The arm takes the right hip drive's torque to the thigh cuff's hinge. Datum: hip axis; z outward; the arm points down when standing.
- Shaft: 16 mm square socket, mouth at z 10.5, 14.5 deep, M6 thread in its floor. Three corners R2.7; one R5, 37.5° forward of the arm.
- Within 58.5 mm of the axis the arm runs in a slot from z -2 to 6; beyond that it has room out to z 33. A motor bulge, radius 42.8, sits 60 mm behind the axis; keep the blade's rear edge 8 mm off it at 25° back, so that it nips nothing that the slot lets in. A round hub may run closer.
- Hinge: 8 mm m6 pin, 36 long, fore and aft, 70 mm from the axis at z 24. The link is 24 mm wide, with a flat 8.5 mm from the pin on the wearer's side. Stop it at 15° in and 30° out.
- Load: 160 N fore or aft, 200 mm below the pin and 90 mm inboard.
- Removable from the wearer's side, though tight.
- -20 to +50 °C, sweat; 300 a year.

Torque enters through a square and leaves through a fork 70 mm below it, so the arm is milled in one piece from 7075-T6 and painted.

The square is 14 mm long with 0.08 mm of play. Its one rounder corner lets the arm go in only one way. An M8 thread runs through it: the M6 holding screw passes inside, and a larger screw driven in later presses the arm out.

The blade is 6 mm thick. Its rear edge is hollowed to stay 9 mm off the motor bulge, which leaves about 20 mm of width. There bending gives 160 × 245 / 424 mm³ = 92 MPa, and the cuff's offset adds 160 × 68 / (0.27 × 20.6 × 6²) = 54 MPa of shear, or 93 MPa with the leg 15° in, where the 68 mm grow to 117. Toward the axis the gap to the bulge narrows to 1.2 mm at the hub, which is round, radius 16, and turns in place, so that this gap never closes.

The fork's cheeks are 5.9 mm thick and 24.2 mm apart. Between them a 15 mm wide ridge has two slopes, one for each end of the swing.

CAD program (build123d, mm):

```python
"""Right output arm."""

import math
from functools import cache
from build123d import *

FLEXION = (-25, 130)
ABDUCTION = (-15, 30)
LEAD = 0.3  # lead-in chamfer
DRIVE_X = 198
MODULE, WHEEL_TEETH, PINION_TEETH = 1.25, 74, 22
OFFSET = MODULE * (WHEEL_TEETH + PINION_TEETH) / 2
SHAFT_END = 10.5
SQUARE = 16
SQUARE_DEPTH = 14
SQUARE_CORNERS, SQUARE_PLAY = (5, 2.7, 2.7, 2.7), 0.08  # one corner is rounder: the arm goes in in one position only
JACK_THREAD = 8  # in the arm: a screw in it presses the square out again
HINGE_X = 222
HINGE_R = 70
HINGE_PIN = 8
EYE_R = 8.5
CHEEK, CHEEK_R, BLADE_Z = (12.1, 18), 7, (-1, 5)
STOP_GAP, RIDGE_GAP, RIDGE_HALF = 11.6, 9.3, 7.5  # from the pin to the fork's floor and to the stop ridge on it
CUT = Mode.SUBTRACT
ORIGIN = [(0, 0)]
BACK = Plane.XZ  # sketches in x and z; its offsets count backward


def sin(a):
    return math.sin(math.radians(a))


def cos(a):
    return math.cos(math.radians(a))


def tan(a):
    return math.tan(math.radians(a))


def polar(r, a, about=(0, 0)):
    return about[0] + r * cos(a), about[1] + r * sin(a)


def circle_of(r, count, first=0):
    return [polar(r, first + 360 * k / count) for k in range(count)]


def corners_of(corners):
    """Each corner with the ways in and out of it, and its radius."""
    points = [Vector(*c[:2]) for c in corners]
    for k, c in enumerate(corners):
        p = points[k]
        yield p, (p - points[k - 1]).normalized(), (points[(k + 1) % len(points)] - p).normalized(), c[2] if len(c) > 2 else 0


def outline(corners):
    """A face through corners (x, y) or (x, y, radius)."""
    ends, edges = [], []
    for p, a, b, r in corners_of(corners):
        half = a.get_angle(b) / 2
        ends.append((p - a * r * tan(half), p + (b - a).normalized() * r * (1 / cos(half) - 1) if r else None, p + b * r * tan(half)))
    for (start, mid, end), following in zip(ends, ends[1:] + ends[:1]):
        edges += [Edge.make_three_point_arc(start, mid, end)] if mid is not None else []
        edges += [Edge.make_line(end, following[0])] if (following[0] - end).length > 1e-6 else []
    return Face(Wire(edges))


def shrunk(corners, by):
    """The same anticlockwise outline, smaller all round."""
    out = []
    for p, a, b, r in corners_of(corners):
        q = p + Vector(-a.Y - b.Y, a.X + b.X) * by / (1 + a.dot(b))
        out.append((q.X, q.Y, r and max(r - math.copysign(1, a.cross(b).Z) * by, 0.5)))
    return out


def prism(corners, z0, z1, plane=Plane.XY, draft=0):
    """The outline from z0 to z1, narrowing on the way by the draft."""
    first = plane.offset(z0) * outline(corners)
    if not draft:
        return Solid.extrude(first, plane.z_dir * (z1 - z0))
    last = plane.offset(z1) * outline(shrunk(corners, abs(z1 - z0) * tan(draft)))
    return Solid.make_loft([first.outer_wire(), last.outer_wire()], True)


def spun(profile, at=(0, 0), plane=Plane.XY):
    """A profile of (radius, z) revolved about an upright through at."""
    return Solid.revolve(Plane.XZ * outline(profile), 360, Axis.Z).moved(plane.location * Pos(*at))


def rounds(points, d, z0, z1, plane=Plane.XY, draft=0):
    """Bosses or plain holes, d across at z0."""
    return [spun([(0, z0), (d / 2, z0), (d / 2 - abs(z1 - z0) * tan(draft), z1), (0, z1)], p, plane) for p in points]


def seats(points, d, mouth, floor, plane=Plane.XY, lead=LEAD):
    """Bores with a lead-in or countersink at the mouth."""
    return [spun([(0, mouth), (d / 2 + lead, mouth), (d / 2, mouth + math.copysign(lead, floor - mouth)), (d / 2, floor), (0, floor)], p, plane) for p in points]


KEYED_SQUARE = [(*corner, r) for corner, r in zip(circle_of(SQUARE * cos(45), 4), SQUARE_CORNERS)]


def blended(sketch, radius=4.2):
    """The sketch with its inside corners rounded for the end mill."""
    return Face(sketch.sketch_local.face().outer_wire().offset_2d(radius).offset_2d(-radius))


KEY_AHEAD = 90 - sum(FLEXION) / 2  # degrees forward from the arm to the square's round corner


@cache
def make_right_output_arm():
    axis = HINGE_X - DRIVE_X
    ridge = [(HINGE_R - (gap * cos(a) - EYE_R) / sin(a), axis - gap)  # the link lies flat on a slope at each end of its range
             for a, gaps in zip(ABDUCTION, ((STOP_GAP, RIDGE_GAP), (RIDGE_GAP, STOP_GAP))) for gap in gaps]
    toe, bulge = ridge[0][0], polar(OFFSET, -90 - FLEXION[0])
    with BuildPart() as arm:
        with BuildSketch(Plane.XY.offset(BLADE_Z[0])) as blade:
            add(outline([(0, -CHEEK[1]), (toe, -CHEEK[1], 1), (toe, CHEEK[1], 1), (12, CHEEK[1], 40), (-2.5, 15.7)]))
            with Locations(bulge):  # at full extension the rear edge stays 9 mm off the motor bulge, more than the slot lets in
                Circle(math.dist(bulge, (HINGE_R - CHEEK_R, -CHEEK[1])) - 0.6, mode=CUT)
            Circle(16)
            add(blended(blade, 8), mode=Mode.REPLACE)
        extrude(amount=BLADE_Z[1] - BLADE_Z[0], dir=(0, 0, 1))
        add(rounds(ORIGIN, 24, BLADE_Z[1], SHAFT_END))
        add(Rot(0, 0, KEY_AHEAD) * prism(shrunk([(x, y, r + 0.1) for x, y, r in KEYED_SQUARE], SQUARE_PLAY / 2), SHAFT_END, SHAFT_END + SQUARE_DEPTH))
        chamfer(arm.edges().group_by(Axis.Z)[-1], 0.5)
        add(prism([(HINGE_R - CHEEK_R, -CHEEK[1]), (toe, -CHEEK[1], 1), (toe, CHEEK[1], 1), (HINGE_R - CHEEK_R, CHEEK[1])], BLADE_Z[1], axis - STOP_GAP))
        add(prism(ridge, -RIDGE_HALF, RIDGE_HALF, BACK))
        for k in (1, -1):
            add(prism([(HINGE_R - CHEEK_R, BLADE_Z[1]), (HINGE_R + CHEEK_R, BLADE_Z[1]), (HINGE_R + CHEEK_R, axis + CHEEK_R, 6), (HINGE_R - CHEEK_R, axis + CHEEK_R, 6)], k * CHEEK[0], k * CHEEK[1], BACK))
        add(seats([(HINGE_R, axis)], HINGE_PIN - 0.02, CHEEK[1], -CHEEK[1], BACK), mode=CUT)
        add(seats(ORIGIN, JACK_THREAD, BLADE_Z[0], SHAFT_END + SQUARE_DEPTH, lead=2.7), mode=CUT)
    return arm.part


result = make_right_output_arm()
```
